- Closes an opening under an unmanned aircraft's body, between parachute bay and camera well.
- Datum: centre plane x 0, y forward from the fins' rear edge, z from the floor.
- The opening is 47.1 wide. A bulkhead ends at y 182.7. The camera module hangs from y 243 on above z 28, and from y 249 on down to z 15 within 12 mm of the centre plane; its turning yoke fills the opening from y 261, and has pegs that reach back to y 256.5 and swing down to z 14.4. The belly's outside is at z 10, and curves up from y 245 to z 11.8 at y 259.
- The body's sides have 3.2 mm holes at y 206 and 248, z 17.
- It carries a latch servo: output axis at x 0, y 192, pointing down, neck 6.5 mm; lug holes at x -8.3 and 19.3, undersides at z 18.2; stall torque 0.4 N m.
- A 6 mm pin crosses at y 221, z 18. The parachute's 2.5 mm cord loops round it at x 0 and leaves downward. The body takes that pull.
- Electronics above need an outlet for cooling air, and protection from spray out of the camera well. A tray lies at z 70; the circuit board under it ends at y 237.5.
- Three leads from the camera module pass near the left side.
- 200 a year.

Five small jobs meet in this opening, and one PA12 print does them without brackets. The shell is 1.4 mm thick and follows the belly, with 0.45 mm of play at each side.

Blocks at the four side holes take thread-forming screws, so no head shows underneath. Printed PA12 varies by about 0.3 mm, so blocks 47.0 mm across, with only 0.05 mm at each side, could jam. Each block therefore ends 0.3 mm short of the body's side, which makes 46.5 mm across. Two posts carry the servo's lugs. They are 27.6 mm apart, so a stall puts about 15 N on each. The output passes through an 8 mm hole.

Two upright cheeks, 4 mm apart, keep the cord's eye in the middle of the pin, and a slot lets the cord out. The pin runs through them with 0.3 mm of room all round, so the parachute's pull stays in the body.

At y 238.5 a 1.2 mm wall, as wide as the blocks because it goes in through the same opening, rises to just under the tray and keeps spray from the electronics. A notch at its upper left corner passes the camera module's leads. Six slots of 12 x 3 mm let the air out.

CAD program (FreeCAD, mm):

```python
"""Belly cover. Carries the latch servo, centres the riser's eye, walls the boards off from the camera's well, and lets the cooling air out."""

import math
import FreeCAD as App
import Part
from FreeCAD import Vector

BODY_W = 50
ROOT_X = BODY_W / 2
PLAY = 0.5  # round hatches and covers
SPLINE = dict(teeth=25, d=5, root=4.4, length=1.9, neck=2.7, neck_d=6.5)  # standard 25-tooth servo output
NOSE_Y, BODY_WALL, BODY_R = 369, 1.4, 2.5
BELLY_Z, BELLY_R = 10, 60
BELLY = ((NOSE_Y, 47), (254, BELLY_Z), (120, BELLY_Z))
INSIDE_X = ROOT_X - BODY_WALL
RIB_T = 1.2
BULKHEAD_Y = 181.5
BELLY_END, BELLY_SCREWS, BELLY_SCREW_Z, BELLY_BOSS, BELLY_RIB = 259, (206, 248), 17, (9, 7), (1.6, 6)
SPLASH_Y, SPLASH_NOTCH, AIR_OUTLETS = 238.5, (5, 7), ((12, 3), 3, 5)  # wall behind the camera's well; size, count and pitch of the cooling air's outlets
SKID_X = 26.6
LATCH_Y = 192
LATCH_PAD = 0.5
LATCH_SERVO = dict(t=12, w=23, h=24, axis=6, lug_t=1.5, lug_z=6, lug_out=2.3)
LATCH_Z = BELLY_Z - LATCH_PAD
RISER = dict(y=221, z=18, x=15, slot=(4, 12))  # the riser's pin lies at the centre of gravity with the canopy out, so the aircraft hangs level on its back
RISER_PIN = dict(d=6, grip=2 * SKID_X + 0.3, head=(10, 2), groove=(5, 0.75), end=2)  # groove for a DIN 6799 clip
TRAY_Z = 70
SMALL_PILOT = 1.7
LARGE_PILOT = 2.3
FAR = 100


def block(xs, ys, zs):
    """A block between these limits."""
    return Part.makeBox(xs[1] - xs[0], ys[1] - ys[0], zs[1] - zs[0], Vector(xs[0], ys[0], zs[0]))


def about(size, middle=0):
    return middle - size / 2, middle + size / 2


def hull(wall=0.0):
    """The body's outer form around the cover; with wall, the room inside it."""
    (nose_y, nose_z), (bend_y, bend_z), (rear_y, _) = BELLY
    turn = math.atan2(nose_z - bend_z, nose_y - bend_y)
    arc_y, arc_z = bend_y - BELLY_R * math.tan(turn / 2), BELLY_Z + BELLY_R
    x, r = ROOT_X - wall, BELLY_R - wall

    def on_arc(angle):
        return Vector(-x, arc_y + r * math.sin(angle), arc_z - r * math.cos(angle))

    rear = Vector(-x, rear_y, BELLY_Z + wall)
    front = on_arc(turn) + Vector(0, math.cos(turn), math.sin(turn)) * 40
    view = Part.Wire([
        Part.makeLine(rear, on_arc(0)),
        Part.Arc(on_arc(0), on_arc(turn / 2), on_arc(turn)).toShape(),
        Part.makeLine(on_arc(turn), front),
        Part.makeLine(front, Vector(-x, front.y, FAR)),
        Part.makeLine(Vector(-x, front.y, FAR), Vector(-x, rear_y, FAR)),
        Part.makeLine(Vector(-x, rear_y, FAR), rear),
    ])
    form = Part.Face(view).extrude(Vector(2 * x, 0, 0))
    edges = [e for e in form.Edges if e.BoundBox.YLength > 0.1 and abs(e.CenterOfMass.x) > ROOT_X - 5 and e.CenterOfMass.z < FAR / 2]
    return form.makeFillet(BODY_R - wall, edges)


def paired(right):
    """A feature of the body's right side, and its mirror image."""
    return [right, right.mirror(Vector(0, 0, 0), Vector(1, 0, 0))]


def slot(length, width, height, centre, rotation=0):
    """An upright slot with round ends, length overall, on centre."""
    a, r = (length - width) / 2, width / 2
    outline = Part.Wire([
        Part.makeLine(Vector(-a, -r, 0), Vector(a, -r, 0)),
        Part.Arc(Vector(a, -r, 0), Vector(a + r, 0, 0), Vector(a, r, 0)).toShape(),
        Part.makeLine(Vector(a, r, 0), Vector(-a, r, 0)),
        Part.Arc(Vector(-a, r, 0), Vector(-a - r, 0, 0), Vector(-a, -r, 0)).toShape(),
    ])
    solid = Part.Face(outline).extrude(Vector(0, 0, height))
    solid.Placement = App.Placement(centre, App.Rotation(Vector(0, 0, 1), rotation))
    return solid


def latch_lugs():
    return [(x, LATCH_Y) for x in (-LATCH_SERVO["axis"] - LATCH_SERVO["lug_out"], LATCH_SERVO["w"] - LATCH_SERVO["axis"] + LATCH_SERVO["lug_out"])]


LATCH_SERVO_Z = LATCH_Z + SPLINE["neck"]

wide, floor, (outlet, count, pitch) = about(2 * INSIDE_X - 2 * PLAY), BELLY_Z + 0.6, AIR_OUTLETS
cover = block(wide, (BULKHEAD_Y + RIB_T + PLAY, BELLY_END), (0, BELLY_SCREW_Z))
cover = cover.cut(hull(BODY_WALL))

features = []
for y in BELLY_SCREWS:
    features += paired(block((INSIDE_X - BELLY_BOSS[0], INSIDE_X - 0.35), about(BELLY_BOSS[1], y), (floor, BELLY_SCREW_Z + BELLY_BOSS[1] / 2)))  # 0.3 short of the opening's side, as prints vary
features.append(block(wide, about(BELLY_RIB[0], BELLY_SCREWS[0]), (floor, BELLY_Z + BELLY_RIB[1])))
splash = block(about(2 * INSIDE_X - 0.7), (SPLASH_Y, SPLASH_Y + RIB_T), (floor, TRAY_Z - 0.3))  # as wide as the blocks
splash = splash.cut(block((-ROOT_X, SPLASH_NOTCH[0] - INSIDE_X), about(4, SPLASH_Y), (TRAY_Z - SPLASH_NOTCH[1], FAR)))  # way for the camera module's lead
features.append(splash)
features += paired(block((RISER["slot"][0] / 2, RISER["slot"][0] / 2 + 2), (BELLY_SCREWS[0], SPLASH_Y + RIB_T / 2), (floor, RISER["z"] + RISER_PIN["d"] + 1)))
cover = cover.multiFuse(features).removeSplitter()
cover = cover.common(hull())

depth = BODY_WALL + 2
cuts = [slot(RISER["slot"][1], RISER["slot"][0] - 0.4, depth, Vector(0, RISER["y"], BELLY_Z - 1), 90)]
for x in about(INSIDE_X + 3):
    for i in range(count):
        y = RISER["y"] + (i - (count - 1) / 2) * pitch
        cuts.append(slot(*outlet, depth, Vector(x, y, BELLY_Z - 1)))
cuts.append(Part.makeCylinder(RISER_PIN["d"] / 2 + 0.3, BODY_W, Vector(-BODY_W / 2, RISER["y"], RISER["z"]), Vector(1, 0, 0)))
cover = cover.cut(cuts)

lug_top = LATCH_SERVO_Z + LATCH_SERVO["lug_z"]
cover = cover.multiFuse([Part.makeCylinder(2.2, lug_top - BELLY_Z, Vector(x, y, BELLY_Z)) for x, y in latch_lugs()]).removeSplitter()

cuts = [Part.makeCylinder(SPLINE["neck_d"] / 2 + 0.75, 10, Vector(0, LATCH_Y, BELLY_Z - 5))]
for x, y in latch_lugs():
    cuts.append(Part.makeCylinder(SMALL_PILOT / 2, 6.5, Vector(x, y, lug_top), Vector(0, 0, -1)))
length = 2 * BELLY_BOSS[0] + 1
for y in BELLY_SCREWS:
    for x in about(2 * INSIDE_X):
        cuts.append(Part.makeCylinder(LARGE_PILOT / 2, length, Vector(x - length / 2, y, BELLY_SCREW_Z), Vector(1, 0, 0)))
cover = cover.cut(cuts)

result = cover.removeSplitter()
Part.show(result)
```
